- Frames the open mouth of a square vacuum oven chamber, and carries the door gasket.
- The chamber's walls are 463 mm square outside, with corners of R28. The frame closes airtight round them, its front face level with their ends.
- The gasket's foot covers a band from 457 to 489 mm square on that face. A thin upright hoop, 476 mm square outside, is welded on inside this band.
- Behind the frame, insulation reaches out to 615 mm square. Nothing may stand out beyond it.
- Loads under vacuum: the door presses the gasket with 21 kN. Each 457 mm side of the mouth is also pushed inward by 7.3 N per mm, because the nearest rib is 144 mm back.
- About 205 °C in use; heat lost here cools the chamber's front.
- 500 a year.

The door's 21 kN lands almost on top of the chamber wall and bends the frame little. The inward push on the four sides is the harder case. In a closed square frame the corner moment is 7.3 × 457² / 12 = 127,000 N·mm.

I make the frame 530 mm outside, a band 33.5 mm wide, from 6 mm plate. The stress is then 127,000 / (6 × 33.5² / 6) = 113 MPa, counting the frame alone. With 4 mm plate it would be 170 MPa, too much for 304 at 205 °C.

The band ends well inside the insulation's outline, since a wider frame would shed more heat. Its outer corners are concentric with the chamber's, at R61.5, so the width holds all the way round.

The ring is laser-cut in one piece from stainless 304, so it has no joint of its own across the gasket's band.

The model, in build123d:

```python
"""Chamber flange."""

import math
from build123d import *

CHAMBER = 457
CORNER_R = 25
WALL = 3
FLANGE = 530
FLANGE_T = 6
OUTER = CHAMBER / 2 + WALL


def slab(width, height, radius, span, points=((0, 0),), plane=Plane.XY, mode=Mode.ADD, taper=0):
    """Rectangles with round corners at points of a plane, from the first height over it to the second."""
    with BuildSketch(plane.offset(span[0])) as shape:
        with Locations(*points):
            RectangleRounded(width, height, radius) if radius else Rectangle(width, height)
    extrude(shape.sketch, amount=abs(span[1] - span[0]), dir=plane.z_dir * math.copysign(1, span[1] - span[0]), taper=taper, mode=mode)


def frame(inside, outside, span, mode=Mode.ADD):
    """A square ring whose corners are concentric with the chamber's."""
    with BuildPart() as hoop:
        slab(outside, outside, CORNER_R + (outside - CHAMBER) / 2, span)
        slab(inside, inside, CORNER_R + (inside - CHAMBER) / 2, span, mode=Mode.SUBTRACT)
    add(hoop.part, mode=mode)


with BuildPart() as part:
    frame(2 * OUTER, FLANGE, (-FLANGE_T, 0))

result = part.part
```
